Two servo motors on each welding robot need their terminal rooms closed, 800 covers a year. The motor's rear face is an octagon 128 mm across flats with four M5 threads at ±18 and ±52 mm from its centre. Its room, 40 mm deep, is an oblong opening of about 114 by 73 mm, long in the first direction, and holds the plugs and their cables. The two sockets stand 43 mm to either side of the centre along that length. A power cable of 10 mm and a signal cable of 7 mm enter straight above them through M20 × 1.5 glands. A rubber gasket, squeezed to 1.2 mm, lies under the cover, which must keep out splashed water.

Because the room below is already deep enough for plugs and cables, the cover can be a flat plate. A cast box would add a pattern and machining for nothing.

It is laser-cut from 5 mm aluminium, light on a moving arm. The thickness comes from the glands: M20 × 1.5 gets a little over three turns in the plate itself, so no nuts have to be held inside a closed room.

The outline repeats the motor's octagon, 128 mm across flats with corners rounded to 8 mm, so the gasket is covered to its edge. Four 5.5 mm holes pass the M5 screws. The gland threads are 86 mm apart, directly over the sockets, and each cable drops straight into its plug. Paint protects the plate from the wet shop air.

CAD program (FreeCAD, mm):

```python
"""Medium motor cover. z = 0 is the motor's front flange, so the cover's underside lies at z = 185, drawn without the gasket's gap."""

import math
import FreeCAD as App
import Part
from FreeCAD import Vector

CLEAR = {3: 3.4, 4: 4.5, 5: 5.5, 6: 6.6, 8: 9, 10: 11, 12: 13.5, 16: 17.5, 24: 26}


def polar(r, angle, centre=(0, 0)):
    return centre[0] + r * math.cos(math.radians(angle)), centre[1] + r * math.sin(math.radians(angle))


def grid(us, vs):
    return [(u, v) for u in us for v in vs]


MOTOR_COVER_T = 5
GLAND_D = 20
size = 130
length = 185

rear = [Vector(*polar((size / 2 - 1) / math.cos(math.pi / 8), 22.5 + 45 * k), length) for k in range(8)]
cover = Part.Face(Part.makePolygon(rear + rear[:1])).extrude(Vector(0, 0, MOTOR_COVER_T))
cover = cover.makeFillet(8, [e for e in cover.Edges if e.BoundBox.ZLength > MOTOR_COVER_T / 2])

u, v = round(0.14 * size), round(0.4 * size)
cover_bolts = [(x, y, CLEAR[5]) for x, y in grid((-u, u), (-v, v))]
glands = [(*polar(round(0.66 * size) / 2, 180 * k), GLAND_D) for k in range(2)]
holes = [Part.makeCylinder(d / 2, MOTOR_COVER_T + 2, Vector(x, y, length - 1)) for x, y, d in cover_bolts + glands]

result = cover.cut(holes)
Part.show(result)
```
